A rack for 60 sample tubes, 17 mm across, is built from three decks. Design the middle one. It steadies the tubes halfway up and links the other two decks.

Use the deck's centre and top face as the datum. Tubes stand in 5 columns at 21 mm and 12 rows at 19.5 mm. The deck above has eight legs that stand on this one, at x = ±54 mm and y = ±70 and ±105 mm. Each leg ends in a peg 1.6 × 6 mm and 2.5 mm long. The deck below has matching sockets, 2.7 mm deep, and its top face lies at −30 mm. The decks will be welded at these pegs. The deck above also has a plate at each end, 72 mm wide and 2.6 mm thick, that stands on this one at y = ±118.2 mm. Racks stand side by side at 112.5 mm, with 245 mm of length. A full rack weighs about 2 kg and is lifted from the top. Acid drips on it. 1,200 a year.

Acid drips and 1,200 identical grids a year suit moulded polypropylene. All features point up or down, so a plain two-part mould opens without slides.

The deck is 112 × 240 mm and 3 mm thick. Bars of 2.2 mm leave openings that narrow with the draft to about 18.7 × 17.2 mm, just enough for a 17 mm tube.

Eight legs, 3 × 10 mm at the root, drop 27 mm to reach the deck below. With 0.6° of draft they end about 2.4 mm thick, which still leaves a shoulder round the 1.6 mm pegs. The sockets in the top face sit right over the legs, so their 2.7 mm depth doesn't weaken the 3 mm deck.

When the rack is lifted, 20 N hangs on eight welds, or 2.5 N each. Two stiles, 12 mm wide, also go down at each end.

The model, in CadQuery:

```python
"""Fine rack middle."""

import cadquery as cq

RACK = (112, 240)
TIER_T, TIER_BAR, TIER_Z = 3, 2.2, (90, 60, 30)
GRID, RACK_PLATE_W, RACK_POSTS = (105, 234), 72, (-105, -70, 70, 105)


def about(middle, size):
    return middle - size / 2, middle + size / 2


def grid(us, vs):
    return [(u, v) for u in us for v in vs]


RACK_LEGS = grid(about(0, RACK[0] - 4), RACK_POSTS)
TIER_LEG = TIER_Z[0] - TIER_Z[1] - TIER_T
columns = 5
rows = 12
leg = TIER_LEG

pitch = (GRID[0] / columns, GRID[1] / rows)
ends = about(0, RACK[1] - 3.6)
under = cq.Workplane("XY", origin=(0, 0, -TIER_T))

deck = (
    cq.Workplane("XY")
    .placeSketch(cq.Sketch().rect(*RACK).vertices().fillet(5))
    .extrude(-TIER_T, taper=1)
)
legs = under.pushPoints(RACK_LEGS).rect(3, 10).extrude(-leg, taper=0.6)
stiles = (
    under.pushPoints(grid(about(0, RACK_PLATE_W - 12), ends))
    .rect(12, 2.6)
    .extrude(-leg, taper=0.6)
)
pegs = (
    cq.Workplane("XY", origin=(0, 0, -TIER_T - leg))
    .pushPoints(RACK_LEGS)
    .rect(1.6, 6)
    .extrude(-2.5, taper=1)
)
sockets = cq.Workplane("XY").pushPoints(RACK_LEGS).rect(1.6, 6).extrude(-2.7, taper=1)
cells = (
    under.rarray(*pitch, columns, rows)
    .rect(pitch[0] - TIER_BAR, pitch[1] - TIER_BAR)
    .extrude(TIER_T, taper=1)
)

result = deck.union(legs).union(stiles).union(pegs).cut(sockets).cut(cells)
```
